The drive gear of a small ratchet wrench goes into its head from the socket side. Something must keep it there, yet let a repairer take it out with pliers. Datum: gear axis; heights from the head's middle plane, socket side negative.

- Head: Ø15 bore, open at −4.75, with a Ø15.7 groove from −4.15 to −3.3.
- Toward the handle, bore and groove are broken by a pocket of radius 5.2, centred 6 mm from the axis. The groove is missing for 41° to each side of the centre line.
- Gear: a plain Ø14.92 collar face at −3.3 to be supported. Below it the shank is Ø12.5, with a 0.4 radius at the collar, and turns.
- Axial pull on the gear: 200 N.
- It must not rattle round or drop out in use.
- Oil, damp, grit.
- 8,000 a year, at low cost.

An open spring ring fits the groove without screws or threads. It is blanked from hard spring strip 0.76 mm thick, which enters the 0.85 mm groove freely, then tumbled and blackened. A flat blank suits the cost aim.

Free, it measures 15.85 mm, so it presses on the 15.7 mm groove. The band is 0.95 mm wide: 0.35 mm sits in the groove, and about 0.56 mm lies under the collar. It clears the shank's radius. I estimate that it dishes at about 1.25 kN, well above 200 N, but this needs a test.

The two lugs turn outward, 22 degrees to each side, and lie in the pocket's mouth where there is room. They also keep the ring from turning. Each has a 1 mm hole for pliers.

Closing to 15 mm takes π × 0.85 = 2.7 mm from the 3.4 mm gap between the lugs. A wider band would strain more. This one already reaches an estimated 0.5 to 0.6 %, near its limit.

The model, in FreeCAD:

```python
"""Retaining ring. An open ring under the gear's collar. Its two lugs take the pliers, and lie in the pocket's mouth.

Here z = 0 is the ring's face on the socket side, which lies at -4.06 from the head's middle plane.
"""

from math import acos, cos, degrees, radians, sin
import FreeCAD as App
import Part
from FreeCAD import Vector

RING_SLOT_D = 15.7
STRIP = 0.76
RING_D = RING_SLOT_D + 0.15  # free: it presses on the groove's floor
RING_W, LUG_ANGLE, LUG_D, LUG_HOLE, LUG_FILLET = 0.95, 22, 2.9, 1, 0.8


def polar(r, angle):
    return Vector(r * cos(radians(angle)), r * sin(radians(angle)), 0)


RING_R = RING_D / 2
INNER_R = RING_R - RING_W
LUG_R = INNER_R + LUG_D / 2  # from the ring's axis to a lug's centre
LUGS = [polar(LUG_R, angle) for angle in (LUG_ANGLE, -LUG_ANGLE)]

# where a lug's round meets the ring's outside
CORNER_ANGLE = LUG_ANGLE + degrees(
    acos((RING_R**2 + LUG_R**2 - (LUG_D / 2) ** 2) / (2 * RING_R * LUG_R))
)

inner_ends = [polar(INNER_R, angle) for angle in (LUG_ANGLE, -LUG_ANGLE)]
corners = [polar(RING_R, angle) for angle in (CORNER_ANGLE, -CORNER_ANGLE)]
lug_tips = [polar(LUG_R + LUG_D / 2, angle) for angle in (LUG_ANGLE, -LUG_ANGLE)]

outline = Part.Wire(
    [
        Part.Arc(inner_ends[0], Vector(-INNER_R, 0, 0), inner_ends[1]).toShape(),
        Part.Arc(inner_ends[1], lug_tips[1], corners[1]).toShape(),
        Part.Arc(corners[1], Vector(-RING_R, 0, 0), corners[0]).toShape(),
        Part.Arc(corners[0], lug_tips[0], inner_ends[0]).toShape(),
    ]
)
ring = Part.Face(outline).extrude(Vector(0, 0, STRIP))

# the upright edges in the corners between the lugs and the ring's outside
corner_edges = [
    edge
    for edge in ring.Edges
    if isinstance(edge.Curve, Part.Line) and abs(edge.CenterOfMass.y) > LUGS[0].y
]
ring = ring.makeFillet(LUG_FILLET, corner_edges)

holes = [Part.makeCylinder(LUG_HOLE / 2, STRIP, lug) for lug in LUGS]
result = ring.cut(holes)
Part.show(result)
```
